The lower half of an air-filled beam, the upper link of a robot arm that wipes people, has to hold 25 kPa, 30 at most, and help carry 2.6 N m at the shoulder. Distances run from the shoulder axis toward the elbow. A matching upper half closes it along both sides and behind the shoulder. A foam-lined clamp grips it from -59 to 47 mm, where it is 92 mm wide and 45 deep. A flexible divider with a skirt 16 mm wide is bonded inside at 135 mm, 105 wide and 51 deep. The elbow's film tube, 76 to 78 wide and 28 to 31 deep, laps inside the last 12 mm, up to 314 mm. An air stem with a 4 mm bore stands at 274 mm, 50 degrees round from the lowest line toward the far side, leaning 10 degrees to the elbow. Two a year; it must be soft to the touch.

Soft PVC film of 0.4 mm does this. At its fullest, 106 mm wide, the link loads it with 0.025 × 53 / 0.4 = 3.3 MPa. Where the clamp lets go, at 45 mm radius, the ideal limit is π × 0.025 × 45³ = 7.2 N m, with all the pull in one line of film. A real tube folds at about four fifths of that, 5.7 N m, and first wrinkles at half, 3.6 N m. Both are over the 2.6 asked, the wrinkling by a factor of 1.4.

Flat film would pucker at the closed end when blown up, so I form the skin warm to its filled shape and trim it. A simple former is enough for two a year. The section is nearly a half circle, an arc of 168 degrees, so that the filled link is almost round.

Flat edges 4 mm wide run along both sides and across the tail, where two plain electrodes can weld them to the other half. The tail flattens to a seam 120 mm behind the shoulder, like a pillow's, and needs no end cap. Toward the elbow the skin narrows to the tube that it laps. The only hole is the stem's, 4 mm.

The part in build123d (millimetres):

```python
"""Upper bottom skin, drawn upside down: x runs from the shoulder axis toward the elbow, z = 0 is the plane of the seams, +z points down and -y to the far side."""

import math
from build123d import *

UPPER_LENGTH = 350  # shoulder to elbow
FILM = 0.4
SEAM = 4  # width of a welded edge
SEAM_ANGLE = 84  # a filled skin is an arc of twice this angle, and meets its twin in a slight ridge
WELD_GAP = 0.1  # between films that lap
MOUTH = 36  # elbow to the open end of each link
SLEEVE_LAP = 12  # of the sleeve in each link
UPPER_MOUTH = UPPER_LENGTH - MOUTH
BAND_HALF = 47
BANDED = (BAND_HALF, BAND_HALF * math.tan(math.radians(SEAM_ANGLE / 2)))  # half width and height where the skins are plain cylinders, for cloth bands that lie on the upper half only
NECK_ROWS = [(8, 38, 26), (MOUTH, 38, 28), (MOUTH + SLEEVE_LAP, 39, 31), (68, 42, 37), (86, 45, 40), (104, *BANDED), (152, *BANDED)]  # from the elbow, along both links
UPPER_ROWS = [(-120, 60, 1), (-114, 58, 13), (-104, 56, 25), (-88, 52, 36), (-66, 47, 43), (-48, 46, 45), (38, 46, 45), (80, 52, 51), (120, 53, 52), (155, 52, 50), *((UPPER_LENGTH - x, half, high) for x, half, high in NECK_ROWS[::-1])]
RING_X = 358  # this and the values down to SEAT_GROOVE are for an air-filled ring on the forearm; this skin has none
RING_R = 35
RING_HALF = 26
RING_DRAFT = 4  # the filled ring is round; its sides are drawn with draft
RING_Z = -41
SEAT_GROOVE = (3, 1, 2.3)  # half widths at mouth and floor, and depth: takes the ring's seam
STEM_D, STEM_BORE = 6.5, 4
ELBOW_STEM_X, ELBOW_STEM_ROLL, ELBOW_STEM_LEAN = 274, 50, -10  # along the upper link; from straight down to the far side
LINER_R = 44.5


def sin(angle):
    return math.sin(math.radians(angle))


def cos(angle):
    return math.cos(math.radians(angle))


def between(rows, x):
    """The row at x, on curves that pass through the given rows and never overshoot them."""
    rates = [[(v - u) / (b[0] - a[0]) for u, v in zip(a, b)] for a, b in zip(rows, rows[1:])]
    slopes = [rates[0], *([2 * p * q / (p + q) if p * q > 0 else 0 for p, q in zip(a, b)] for a, b in zip(rates, rates[1:])), rates[-1]]
    k = min(max(sum(r[0] <= x for r in rows) - 1, 0), len(rows) - 2)
    h = rows[k + 1][0] - rows[k][0]
    t = (x - rows[k][0]) / h
    return [(1 + 2 * t) * (1 - t) ** 2 * a + t * (1 - t) ** 2 * h * p + t * t * (3 - 2 * t) * b + t * t * (t - 1) * h * q for a, b, p, q in zip(rows[k], rows[k + 1], slopes[k], slopes[k + 1])]


def evenly(rows, count):
    """Rows at even steps along the outline: a loft through uneven sections bulges."""
    fine = [between(rows, rows[0][0] + (rows[-1][0] - rows[0][0]) * k / 1000) for k in range(1001)]
    run = [0]
    for a, b in zip(fine, fine[1:]):
        run.append(run[-1] + math.hypot(b[0] - a[0], max(abs(v - u) for u, v in zip(a[1:], b[1:]))))
    return [fine[min(range(1001), key=lambda i: abs(run[i] - run[-1] * k / (count - 1)))] for k in range(count)]


def grown(rows, by):
    """The rows of a surface that lies so far outside these."""
    near = [(rows[max(k - 1, 0)], rows[min(k + 1, len(rows) - 1)]) for k in range(len(rows))]
    return [(r[0], *(r[i] + by * math.hypot(1, (b[i] - a[i]) / (b[0] - a[0])) for i in range(1, len(r)))) for r, (a, b) in zip(rows, near)]


def on_arch(half, high, angle):
    """(y, z) on a skin's section, at an angle from its crown."""
    return half * sin(angle) / sin(SEAM_ANGLE), high * (cos(angle) - cos(SEAM_ANGLE)) / (1 - cos(SEAM_ANGLE))


def arch(x, half, high, lift=0):
    """A filled skin's section across x, from seam to seam."""
    points = [Vector(x, *on_arch(half, high, SEAM_ANGLE * k / 4)) + (0, 0, lift) for k in range(-4, 5)]
    step = math.radians(SEAM_ANGLE / 4)
    ways = [Vector(0, half * cos(SEAM_ANGLE) / sin(SEAM_ANGLE), way * high * sin(SEAM_ANGLE) / (1 - cos(SEAM_ANGLE))) * step for way in (1, -1)]
    return Edge.make_spline(points, ways, parameters=list(range(9)), scale=False)


def closed(edge):
    """The face between a section and its chord."""
    return Face(Wire([edge, Edge.make_line(edge @ 1, edge @ 0)]))


def filled(rows, by=0):
    """Half of a link as a solid: the air in it."""
    with BuildPart() as half:
        loft([closed(arch(*row)) for row in grown(rows, by)])
    return half.part


UPPER_SECTIONS = evenly(UPPER_ROWS, 40)


def seam_edge(rows, x0, x1):
    """Points along the outer edge of a side seam."""
    return [(x, between(rows, x)[1] + SEAM) for x in (x0 + (x1 - x0) * k / 24 for k in range(25))]


def upper_outline():
    """The upper link's skins in plan, with their seams."""
    edge = seam_edge(UPPER_ROWS, UPPER_ROWS[0][0] - SEAM, UPPER_MOUTH)
    with BuildSketch() as plan:
        with BuildLine():
            Spline(edge)
            Polyline((edge[0][0], 0), edge[0])
            Polyline(edge[-1], (UPPER_MOUTH, 0))
            mirror(about=Plane.XZ)
        make_face()
    return plan.sketch


def ring_bed(by):
    """Not used for this skin: the hollow for an air-filled ring in the forearm's bottom skin, or all within a surface so far beyond it"""
    mouth, floor, deep = SEAT_GROOVE
    radius = lambda y: RING_R + WELD_GAP + by - y * sin(RING_DRAFT) / cos(RING_DRAFT)
    side = [(radius(0) + deep, floor + by / 2), (radius(mouth + by / 2), mouth + by / 2), (radius(2 * RING_HALF), 2 * RING_HALF), (0, 2 * RING_HALF)]
    with BuildPart() as bed:
        with BuildSketch(Plane((RING_X, 0, -RING_Z), x_dir=(0, 0, 1), z_dir=(-1, 0, 0))):
            Polygon(*side, *((r, -y) for r, y in side[::-1]), align=None)
        revolve(axis=Axis((RING_X, 0, -RING_Z), (0, 1, 0)))
    return bed.part


def stem_seat(rows, x, roll=0, lean=0):
    """Where a stem stands on a skin; z points out of the film."""
    _, half, high = between(rows, x)
    return Pos(x, *on_arch(half + FILM, high + FILM, roll)) * Rot(-roll, -lean, 0)


ELBOW_SEAT = stem_seat(UPPER_ROWS, ELBOW_STEM_X, roll=-ELBOW_STEM_ROLL, lean=ELBOW_STEM_LEAN)


def link_air(sections, bedded=False):
    """The air under a skin."""
    with BuildPart() as air:
        add(filled(sections))
        if bedded:
            add(ring_bed(FILM), mode=Mode.SUBTRACT)
    return air.part


sections = UPPER_SECTIONS
outline = upper_outline()
seat = ELBOW_SEAT
bedded = False

outside = grown(sections, FILM)
tip, way = (0, -1) if sections[0][2] < sections[-1][2] else (-1, 1)
outside[tip] = (sections[tip][0] + way * FILM / 2, sections[tip][1] + FILM, sections[tip][2] + FILM)
with BuildPart() as skin:
    loft([closed(arch(*row)) for row in outside])
    if bedded:
        add(ring_bed(0), mode=Mode.SUBTRACT)
    extrude(outline, amount=FILM, dir=(0, 0, 1))
    add(link_air(sections, bedded), mode=Mode.SUBTRACT)
    extrude(outline, amount=2 * LINER_R, dir=(0, 0, 1), mode=Mode.INTERSECT)
    if seat:
        with Locations(seat):
            Cylinder(STEM_BORE / 2, STEM_D, mode=Mode.SUBTRACT)

result = skin.part
```
